A latch on a plug-in module is turned a quarter turn with the fingers, and the same knob is then pulled to draw the module out. Distances are along the knob's axis from the module's front face, in mm.

- A plastic pad with a 4.4 bore ends in a boss, 5.8 across, 2.4 in front of the face. Two ticks on the pad, beside the knob, mark open (up) and locked (right).
- The bore continues through the front plate, whose back is 5.5 behind the face. Two washers with 4.3 bores lie there, 1.6 thick together.
- Behind them, from 7.1 to 8.6, sits the latch plate with a 3.0 square hole. It must turn with the knob and never come off.
- The module's side edge is 5.7 from the axis. A cabinet door allows 8 in front of the face.
- Pull: 100 N along the axis. If the latch is locked, its plate is held about 11 off the axis.
- The user must see whether the latch is open or locked, and be able to use a screwdriver if it is stiff.
- Indoor air, bare hands. 20,000 a year.

One piece has to be knob, shaft and drive. I cold-head it from 304 stainless steel, because its diameters only narrow toward the tip.

**Knob:** 8 mm across and 2.5 mm high, with 36 fine knurl grooves and a rounded front edge. Its underside sits 0.2 mm clear of the boss, so it turns freely, and it ends 5.1 mm in front of the face.

**Recess:** a cross 1.4 mm deep takes a screwdriver. One arm runs on to 3.1 mm from the centre and serves as the pointer.

**Shank:** 4.2 mm across and 9.7 mm long, ending in a shoulder against the latch plate. A 2.9 mm square goes on through the plate and turns it.

**End:** the square's tip is riveted over to a head 4.8 mm across and 0.8 mm thick, which keeps the knob captive. The square is the thinnest section: a straight pull gives 100 N / 8.4 mm² = 12 MPa. A pull while locked also bends it, nearly corner to corner, with up to √2 × 100 N × 11 mm / (2.9³ / 6) mm³ = 383 MPa. Together that is 395 MPa, and annealed 304 yields at about 205 MPa. I therefore order the square cold-worked to a yield of at least 450 MPa, as in A2-70 screws. Heat would soften it again, so the piece isn't annealed after heading, and its tip is riveted cold. The locked pull is still to be tested.

The model, in CadQuery:

```python
"""Thumbscrew. z = 0 is the knob's underside, 2.6 mm in front of the module's face, and z points to the user."""

import math
import cadquery as cq

BEZEL_T = 2.5
PLATE_T = 3
CASE_Y = BEZEL_T + PLATE_T
PAD_T = 1.6
PAD_STEP = 0.2
KNOB_D, KNOB_H, KNOB_GAP, KNURLS, RECESS, RECESS_W, RECESS_DEEP = 8, 2.5, 0.8, 36, 3.2, 0.8, 1.4
INDEX = 3.1
SHANK_D = 4.2
SQUARE = 2.9  # cold-worked to a yield of at least 450 MPa, for a pull while locked
RIVET_D = 4.8
RIVET_H = 0.8
PAWL_T = 1.5
WASHER_T = 0.8
KNOB_Y, PAWL_Y = -(PAD_T + PAD_STEP + KNOB_GAP), CASE_Y + 2 * WASHER_T
SHANK_L = PAWL_Y - KNOB_Y
KNOB_R = 0.7
TAIL = math.pi * RIVET_D ** 2 / 4 * RIVET_H / SQUARE ** 2  # the length of square that is riveted over the latch plate
riveted = True

screw = cq.Workplane("XY").circle(KNOB_D / 2).extrude(KNOB_H).faces(">Z").edges().fillet(KNOB_R)

knurls = (
    cq.Workplane("XY")
    .polarArray(KNOB_D / 2, 0, 360, KNURLS)
    .polygon(4, 0.25 * math.sqrt(2))
    .extrude(KNOB_H - 1)
)
screw = screw.cut(knurls)

top = cq.Workplane("XY", origin=(0, 0, KNOB_H))
screw = (
    screw
    .cut(top.rect(RECESS, RECESS_W).extrude(-RECESS_DEEP))
    .cut(top.rect(RECESS_W, RECESS).extrude(-RECESS_DEEP))
    .cut(top.center(0, INDEX / 2).rect(RECESS_W, INDEX).extrude(-RECESS_DEEP))
)

shank = cq.Workplane("XY").circle(SHANK_D / 2).extrude(-SHANK_L)
square = cq.Workplane("XY").rect(SQUARE, SQUARE).extrude(-(SHANK_L + PAWL_T))
end = cq.Workplane("XY", origin=(0, 0, -SHANK_L - PAWL_T))
if riveted:
    tail = end.circle(RIVET_D / 2).extrude(-RIVET_H)
else:
    tail = end.rect(SQUARE, SQUARE).extrude(-TAIL)

result = screw.union(shank).union(square).union(tail)
```
